Design the plate that presses on the seal of a 96-well sample plate and keeps it at 105 °C, so that nothing condenses there.

Datum: the plate's centre.
- Below: the wells' centres cover 63 × 99 mm, on a 9 mm pitch. All of them should get the same pressure and temperature.
- Above: a bonded heating mat, 76 × 96 mm. It gives 40 to 60 W, and 105 °C should be reached in about 5 minutes from 25 °C.
- Four shoulder screws hang the plate in the lid, at (±36, ±55). Their M4 threads are 8 mm long and first pass through sleeves 3.5 mm long.
- Springs round these screws press down with 100 N in all.
- Room: 88 × 126 mm and 6 mm high; an insulating cover goes round it.

Quantity: 150 a year. Seals may leave traces of glue, so it must be easy to wipe.

Even heat and quick warming pull in opposite directions: a thick plate spreads heat well but takes longer. Aluminium 6061-T6 conducts well and stores little, and 5 mm is the compromise.

At 84 × 122 × 5 mm the plate weighs about 138 g and stores 124 J/K. Heating it by 80 °C takes 9.9 kJ, so 165 s at 60 W and 248 s at 40 W, before losses. A warm-up test has to show what those add.

It must also stay flat. With 100 N spread over it and held at its ends, 110 mm apart, it bends by about 0.03 mm, little beside the give of a seal.

The plate covers all wells with at least 10 mm to spare beyond the outer centres. The underside is flat and easy to wipe, except at the four M4 threads, which go right through; the screws end 0.5 mm short of it and can't touch the seal. Corners have a 4 mm radius. Milling gives outline and holes in one clamping.

The part in CadQuery (millimetres):

```python
"""Heated plate."""

import cadquery as cq

SIDES = (-1, 1)

HOT_PLATE_SIZE = (84, 122, 5)
POST_THREAD = 4
POSTS = [(i * 36, j * 55) for i in SIDES for j in SIDES]

plate = (
    cq.Workplane("XY")
    .box(*HOT_PLATE_SIZE, centered=(True, True, False))
    .edges("|Z")
    .fillet(4)
    .faces(">Z")
    .workplane(origin=(0, 0, HOT_PLATE_SIZE[2]))
    .pushPoints(POSTS)
    .hole(POST_THREAD)
)

result = plate
```
